Each pluggable network module carries its type, serial number and code on its underside, where staff read them with the module in hand.

1. Place: a recess in nickel-plated metal, 27.6 × 15.4 mm and 0.15 mm deep, with corners rounded to 0.3 mm.
2. The underside slides into a close metal cage, so nothing may stand proud of it or catch at an edge.
3. Surface temperature 0 to 70 °C for the module's life.
4. Applied by hand as one of the last steps.
5. One per module, 30,000 a year, each printed differently.

Paper would scuff in the cage, so this is a printed polyester (PET) film with adhesive, 0.1 mm thick in total. In a recess of 0.15 mm it lies 0.05 mm below the surface, and the cage passes over it.

The outline is 27 × 14.8 mm. That leaves 0.3 mm all round, enough to place it by hand without an edge riding up the recess wall. The corners are rounded to 0.8 mm, more than the recess's 0.3 mm, so they stay clear of its corners and have no sharp point at which to start peeling.

A steel-rule die cuts the outline from flat film, and the changing data is only print.

CAD program (CadQuery, mm):

```python
"""Label."""

import cadquery as cq

LABEL_L = 27
LABEL_W = 14.8
LABEL_T = 0.1
LABEL_R = 0.8

result = (
    cq.Workplane("XY")
    .box(LABEL_L, LABEL_W, LABEL_T, centered=(True, True, False))
    .edges("|Z")
    .fillet(LABEL_R)
)
```
